Closes a robot's battery tub against water and carries the electronics rack and upper body. One a robot, 60 a year.

Datum: hatch centre, x across, y along.
- Hatch: 250 × 610 mm. M5 threads, open to the tub below, at x = ±133, y = 0, ±155, ±310. Foam seal, held at 2 mm by rings.
- Posts: M8 at (±95, −75) and (±95, 175); their brackets M6 at (±95, −109) and (±95, 209).
- M4 from below: drivers 130 × 56 at (0, −268) and (0, 272); fuse block 70 at (−76, −170); contactors 46 at (10, −170) and (26, −116); resistor 40 at (40, −46).
- Circuit board: M3, 100 × 60 at (0, 50).
- Cable glands: M16 at (−100, −265); M12 at (100, −230), (100, −260), (100, −290) and, for a bulkhead socket, (−100, 290).
- Leaning puts 420 N up or down on each post; kerb knocks may treble it.

A flat plate does it all: cover, base for the rack and cooling surface for the drivers. At 300 × 660 mm it laps the hatch by 25 mm all round, which leaves room for seal and screws.

Thickness comes from the posts. The worst ones stand between two edge screws 155 mm apart, so each bends the plate by about 420 × 75 × 80/155 = 16,300 N·mm. Over about 67 mm of width beside the screw hole, 5 mm gives 58 MPa, or about 175 MPa when trebled. 5052-H32 typically yields near 195 MPa, but only about 160 MPa is guaranteed, so a hard knock may leave a set; this should be tested.

Five millimetres also holds three turns of the glands' 1.5 mm thread, so the glands screw straight into the plate. The board's M3 holes are tapped too. The brackets get 8.7 mm holes for closed press-in nuts, which let no water past their screws. Post and unit screws come from below through plain holes and need sealing washers. The board's threads and the M5 threads round the hatch run through into the tub, so what is screwed into them needs medium thread locker, which also seals.

Laser cutting gives the outline and large holes; small holes and threads are drilled in a jig.

The model, in OpenSCAD:

```openscad
// Lid.

$fn = 96;

LID = [300, 660];
LID_T = 5;
HATCH_R = 12;
LID_SCREW_X = 133;
LID_SCREW_PITCH = 155;
POST = 30;
POST_X = 95;
POST_Y = [-75, 175];
GLANDS = [[-100, -265], [100, -230], [100, -260], [100, -290], [-100, 290]];  // supply (M16); battery bus, dock receiver, service port, and the safety edge's socket (M12)
POWER_BOARD = [[110, 70], [0, 50]];  // size, middle
BOARD_MARGIN = 5;
UNITS = [  // bought units: pattern of their M4 holes, and the places of their copies
    [[130, 56], [[0, -268], [0, 272]]],      // Wheel driver
    [[46, 0], [[10, -170], [26, -116]]],     // Contactor
    [[40, 0], [[40, -46]]],                  // Pre-charge resistor
    [[70, 0], [[-76, -170]]],                // Fuse block
];

module discs(d, spots) {
    for (spot = spots)
        translate(spot) circle(d = d);
}

function grid(size, at = [0, 0]) = [
    for (i = size.x > 0 ? [-1, 1] : [0], j = size.y > 0 ? [-1, 1] : [0])
        at + [i * size.x / 2, j * size.y / 2]
];

// clearance holes
CLEAR_M4 = 4.5;
CLEAR_M5 = 5.5;
CLEAR_M8 = 9;
CLINCH_M6 = 8.7;  // hole for self-clinching nuts
LID_SCREWS = [for (side = [-1, 1], k = [-2:2]) [side * LID_SCREW_X, k * LID_SCREW_PITCH]];
POSTS = [for (y = POST_Y, side = [-1, 1]) [side * POST_X, y]];
GUSSET_HOLE = 19;
GUSSET_FEET = [for (post = POSTS) post + [0, sign(post.y) * (POST / 2 + GUSSET_HOLE)]];

UNIT_SCREWS = [for (unit = UNITS, place = unit[1], spot = grid(unit[0], place)) spot];
BOARD_HOLES = grid(POWER_BOARD[0] - 2 * [BOARD_MARGIN, BOARD_MARGIN], POWER_BOARD[1]);

linear_extrude(LID_T)
    difference() {
        offset(r = HATCH_R)
            square(LID - 2 * [HATCH_R, HATCH_R], center = true);
        discs(CLEAR_M5, LID_SCREWS);
        discs(CLEAR_M4, UNIT_SCREWS);
        discs(CLINCH_M6, GUSSET_FEET);
        discs(16, [GLANDS[0]]);
        discs(12, [for (i = [1:len(GLANDS) - 1]) GLANDS[i]]);
        discs(3, BOARD_HOLES);
        discs(CLEAR_M8, POSTS);
    }
```
